- Needed: 200,000 a year, as the floor under three plug-in modules, closing a shielded cage from below.
- Datum: middle port x 0, module stop y 0 (rearward positive), board top z 0; mm. Modules slide at z 0.6, each pressed down with up to 9 N.
- Side walls: inner faces x ±28.375, outer ±28.625. Outside are catches 1.5 wide, 0.35 proud, tips up at z 3.5: y −25.6/−16.6 left, −21.1/−12.1 right. Wall edges are notched 5.1 wide at y −34.6/−7.6 left, −30.1 right; also y −5.65 to −3.05 right; 4 wide below each catch, round a stub 1.2 wide.
- Dividers, 0.25 thick, x ±9.5, pass through: 2.4 wide at y −34.6/−25.6/−16.6/−7.6 left, −30.1/−21.1/−12.1/−3.1 right; also y −39.7 to −37.4.
- Connectors, 18.2 wide, pitch 19, begin at y −2.9. The board's chassis ground lies just ahead.
- A flange surrounds the mouth, y −41.8, with pockets 4 wide below x ±9.5.

The plate goes on from below, over the dividers, so it has to snap. Two tabs a side turn up outside the walls. Their tops lean outward to ride over the catches, and each eye's upper edge ends 0.15 mm above the catch's tip. Flat lugs in the wall notches locate the plate lengthwise.

I stamp it from 0.25 mm hard nickel silver in a progressive die; it springs at the tabs and needs no plating. Its underside is then 0.35 mm above the board, so twelve lanced feet, 0.35 mm deep, carry the modules' load down.

It stops at y −3.2, 0.3 mm clear of the connectors. Three skirts, each 15 mm wide, bend down 20° there and press on the chassis ground. That is their shape in the cage, as drawn. They leave the die bent 23°: the free edges then stand 0.05 mm below the board's top, and the board pushes them back up. Slots for the dividers leave 0.04 mm on each side of their thickness. At the mouth, two tabs 3.4 mm wide are staked down into the flange's pockets.

The part in FreeCAD (millimetres):

```python
"""Bottom plate, as it sits in the cage. It leaves the die with the tabs at its mouth still straight, so that the flange can slide on."""

import FreeCAD as App
import Part
from FreeCAD import Vector
from math import cos, radians, sin

T, R, SLIT = 0.25, 0.4, 0.3  # sheet, inside radius, width of reliefs
FIT, PLAY = 0.04, 0.15  # play a side: across a sheet's thickness, and between cut edges
PITCH = 19  # QSFP cage, SFF-8683: each port is 18.75 x 8.85 between its walls
PORTS = (-PITCH, 0, PITCH)
DIVIDERS = (-PITCH / 2, PITCH / 2)
WALL = 1.5 * PITCH  # middle of a side wall
FRONT = -41.8
FLOOR = 0.6
FLOOR_END = -3.2  # clear of the host's connectors
FOOT, FOOT_X, FEET_Y = (0.9, 3, FLOOR - T), 4.5, (-30, -17)  # lances that stand the floor on the board: length, width, rise
SKIRT_W = 15
SKIRT_ANGLE = 20  # pressed on the board; 23 as the plate leaves the die
PIN_PITCH = 9
SHOULDER = 2.4
ROW_LEFT = [-30.1 + i * PIN_PITCH for i in range(4)] + [7.6]
ROW_RIGHT = [-34.6 + i * PIN_PITCH for i in range(4)] + [3.1]
DIVIDER_ROWS = (ROW_RIGHT, ROW_LEFT)  # the rows alternate, so that a cage under the board shares no hole
TAB_W, TAB_TOP, TAB_LEAD, TAB_EYE, TAB_CATCH, LUG_W, STUB_W = 3.4, 5.1, 0.7, 2, 3.5, 4.8, 1.2
FLARE_L = 0.6
FLARE_ANGLE = 45
FLARE_WIDE = 3.4
FLANGE_T = 2
CHIN_L = 0.7
HEEL_Y, HEEL_L = FRONT + FLANGE_T + CHIN_L, 1.7
TOE_L = 0.6


def block(x0, x1, y0, y1, z0, z1):
    """A box between limits."""
    corner = Vector(min(x0, x1), min(y0, y1), min(z0, z1))
    return Part.makeBox(abs(x1 - x0), abs(y1 - y0), abs(z1 - z0), corner)


def sheet(x0, x1, y0, y1):
    """A piece of the floor between limits."""
    return block(x0, x1, y0, y1, FLOOR - T, FLOOR)


def prism(points, across):
    """Polygon through points, extruded half of across to each side."""
    points = [p - across * 0.5 for p in points]
    return Part.Face(Part.makePolygon(points + points[:1])).extrude(across)


def strip(points, across):
    """Bent sheet whose middle runs through points, as wide as across is long."""
    normals = [across.cross(b - a).normalize() for a, b in zip(points, points[1:])]
    mitres = [
        (m + n) * (T / 2 / (1 + m.dot(n)))
        for m, n in zip(normals[:1] + normals, normals + normals[-1:])
    ]
    outline = [p + m for p, m in zip(points, mitres)] + [p - m for p, m in zip(points, mitres)][::-1]
    bent = prism(outline, across)
    for corner, mitre, into, out in zip(points[1:-1], mitres[1:-1], normals, normals[1:]):
        inward = mitre * (1 if into.cross(out).dot(across) > 0 else -1)
        for p, radius in ((corner + inward, R), (corner - inward, R + T)):
            edge = min(bent.Edges, key=lambda e: e.CenterOfMass.distanceToPoint(p))
            bent = bent.makeFillet(radius, [edge])
    return bent


def tabs(body, roots, out, length, width, angle):
    """Slit tabs that run from their roots along y, to the side of out, bent down by angle."""
    tip = Vector(0, out * length * cos(radians(angle)), -length * sin(radians(angle)))
    for root in roots:
        half = width / 2 + SLIT
        slit = sheet(root.x - half, root.x + half, root.y - out * SLIT, root.y + out * length)
        points = [root - Vector(0, out * SLIT, 0), root, root + tip]
        body = body.cut(slit).fuse(strip(points, Vector(width, 0, 0)))
    return body


def lance(tip, length, width, rise):
    """Sheared ramp with its end lowered by rise from tip."""
    outline = [(length, T / 2), (0, T / 2 - rise), (0, -T / 2 - rise), (length, -T / 2)]
    return prism([tip + Vector(0, y, z) for y, z in outline], Vector(width, 0, 0))


def floor_locks(side):
    """Places of the bottom plate's tabs and flat lugs on one side: between that wall's pins."""
    row = ROW_RIGHT if side < 0 else ROW_LEFT
    return row[1:3], (row[0], row[3])


z, inner = FLOOR - T / 2, WALL - T / 2 - FIT
plate = sheet(-inner, inner, FRONT, FLOOR_END)
for side in (-1, 1):
    for y in floor_locks(side)[1]:
        lug = sheet(0, side * (WALL + T / 2), y - LUG_W / 2, min(y + LUG_W / 2, FLOOR_END))
        plate = plate.fuse(lug)
    for y in floor_locks(side)[0]:
        x, half = side * WALL, TAB_W / 2 + SLIT
        plate = plate.cut(sheet(x - R - SLIT, x + R + SLIT, y - half, y + half))
plate = plate.removeSplitter()

# Slots for the dividers' shoulders and heels
for x, row in zip(DIVIDERS, DIVIDER_ROWS):
    x0, x1 = x - T / 2 - FIT, x + T / 2 + FIT
    for y in row:
        if y < 0:
            plate = plate.cut(sheet(x0, x1, y - SHOULDER / 2 - PLAY, y + SHOULDER / 2 + PLAY))
    plate = plate.cut(sheet(x0, x1, HEEL_Y - TOE_L - PLAY, HEEL_Y + HEEL_L + PLAY))

length, width, rise = FOOT
for x in PORTS:
    for s in (-1, 1):
        for y in FEET_Y:
            tip = Vector(x + s * FOOT_X, y, z)
            plate = plate.cut(lance(tip, length, width, 0)).fuse(lance(tip, length, width, rise))

# Skirts that close the gap to the board ahead of the connectors
lean = radians(SKIRT_ANGLE)
skirt = (z - T / 2 * cos(lean)) / sin(lean)
skirt_roots = [Vector(x, FLOOR_END - skirt, z) for x in PORTS]
plate = tabs(plate, skirt_roots, 1, skirt, SKIRT_W, SKIRT_ANGLE)

# Tabs, with an eye for the shell's lance and a slot for its stub
for side in (-1, 1):
    x = side * (WALL + T + FIT)
    x0 = side * (WALL - R - SLIT)
    x1 = x0 + side * 2
    for y in floor_locks(side)[0]:
        points = [
            Vector(side * (inner - 1), y, z),
            Vector(x, y, z),
            Vector(x, y, TAB_TOP - TAB_LEAD),
            Vector(x + side * T, y, TAB_TOP),
        ]
        eye = block(x0, x1, y - TAB_EYE / 2, y + TAB_EYE / 2, TAB_CATCH - TAB_EYE, TAB_CATCH + PLAY)
        stub = block(x0, x1, y - STUB_W / 2 - PLAY, y + STUB_W / 2 + PLAY, 0, FLOOR + R + PLAY)
        plate = plate.fuse(strip(points, Vector(0, TAB_W, 0))).cut(eye).cut(stub)

# Tabs at the mouth, staked outward into the flange
flare_roots = [Vector(x, FRONT + FLARE_L, z) for x in DIVIDERS]
plate = tabs(plate, flare_roots, -1, FLARE_L, FLARE_WIDE, FLARE_ANGLE)

result = plate.removeSplitter()
Part.show(result)
```
